The gear room in a robot's elbow is open at the back and needs a cover that also holds a shaft seal. Zero is the elbow's rear face, 234 mm across, with a 190 mm bore 9 mm deep and six M5 threads on a 210 mm circle. A hollow spindle, 70 mm in diameter, turns in the middle and ends 16 mm behind that face. Its seal is 70 × 90 × 10. The room is filled with grease through the elbow, so the cover needs a vent and a drain for M10 × 1 plugs, on opposite sides. A cable clip is screwed on with an M6 at 104 mm radius, 30° from a cover screw. The spindle has its own bearing, so loads are light. Dust and spray reach the outside. Build rate: 400 a year.

What matters here is that the seal runs true to the spindle. A 190 mm spigot centres the cover in the elbow, and the 90 mm seal seat is turned to run true with it. It is a round part with light loads, so I turn it from 6061 aluminium and drill it.

The plate is 12 mm thick. That houses the 10 mm seal against a shoulder of 76 mm bore and gives the M10 × 1 plugs full thread. The spindle's end stands 4 mm out, so the lip has land on both sides.

The spigot is 8 mm deep in the 9 mm bore, so the flange seats first. It is a ring only 7 mm thick, to save weight. A groove 1.5 mm deep holds an O-ring of 2 mm cord, squeezed by a quarter.

The outside is 230 mm, 2 mm inside the elbow's edge all round. The six M5 heads sit in 5.5 mm counterbores, clear of the cables.

CAD program (CadQuery, mm):

```python
"""Rear cover. z = 0 is its outer face, and +z points away from the elbow, whose rear face lies at z = -12."""

import math
import cadquery as cq

CLEAR = {3: 3.4, 4: 4.5, 5: 5.5, 6: 6.6, 8: 9, 10: 11, 12: 13.5, 16: 18}
SINK = {3: 6.5, 4: 8, 5: 10, 6: 11, 8: 14, 10: 18, 12: 20, 16: 26}


def polar(r, angle):
    return r * math.cos(math.radians(angle)), r * math.sin(math.radians(angle))


def circle_of(d, count, start=0):
    return [polar(d / 2, start + 360 * k / count) for k in range(count)]


GROOVE_W = 2.7
GROOVE_DEPTH = 1.5
BACK_X = -12
BELL_R = 117
J4_REAR_SEAL = (70, 90, 10)
REAR_SPIGOT = 190
REAR_SPOTS = circle_of(210, 6)
REAR_PORTS = circle_of(156, 2, 90)  # vent and drain of the gear room's grease
REAR_TAP = polar(104, 30)

cover = (
    cq.Workplane("XZ")
    .moveTo(J4_REAR_SEAL[1] / 2 + 0.5, 0)
    .lineTo(BELL_R - 5, 0)
    .lineTo(BELL_R - 2, -3)
    .lineTo(BELL_R - 2, BACK_X)
    .lineTo(REAR_SPIGOT / 2, BACK_X)
    .lineTo(REAR_SPIGOT / 2, BACK_X - 7.5)
    .lineTo(REAR_SPIGOT / 2 - 0.5, BACK_X - 8)
    .lineTo(REAR_SPIGOT / 2 - 7, BACK_X - 8)
    .lineTo(REAR_SPIGOT / 2 - 7, BACK_X - 1)
    .tangentArcPoint((-1, 1), relative=True)
    .lineTo(38, BACK_X)
    .lineTo(38, -J4_REAR_SEAL[2])
    .lineTo(J4_REAR_SEAL[1] / 2, -J4_REAR_SEAL[2])
    .lineTo(J4_REAR_SEAL[1] / 2, -0.5)
    .close()
    .revolve(360, (0, 0, 0), (0, 1, 0))
)

groove = (
    cq.Workplane("XY", origin=(0, 0, BACK_X - 5.5))
    .circle(REAR_SPIGOT / 2 + 1)
    .circle(REAR_SPIGOT / 2 - GROOVE_DEPTH)
    .extrude(GROOVE_W)
)
cover = cover.cut(groove)

# Counterbored holes for cap screws
cover = (
    cover.faces(">Z").workplane(origin=(0, 0, 0))
    .pushPoints(REAR_SPOTS)
    .cboreHole(CLEAR[5], SINK[5], 5.5, depth=-BACK_X)
)
cover = cover.faces(">Z").workplane(origin=(0, 0, 0)).pushPoints(REAR_PORTS).hole(10, depth=-BACK_X)
cover = cover.faces(">Z").workplane(origin=(0, 0, 0)).pushPoints([REAR_TAP]).hole(6, depth=-BACK_X)

result = cover
```
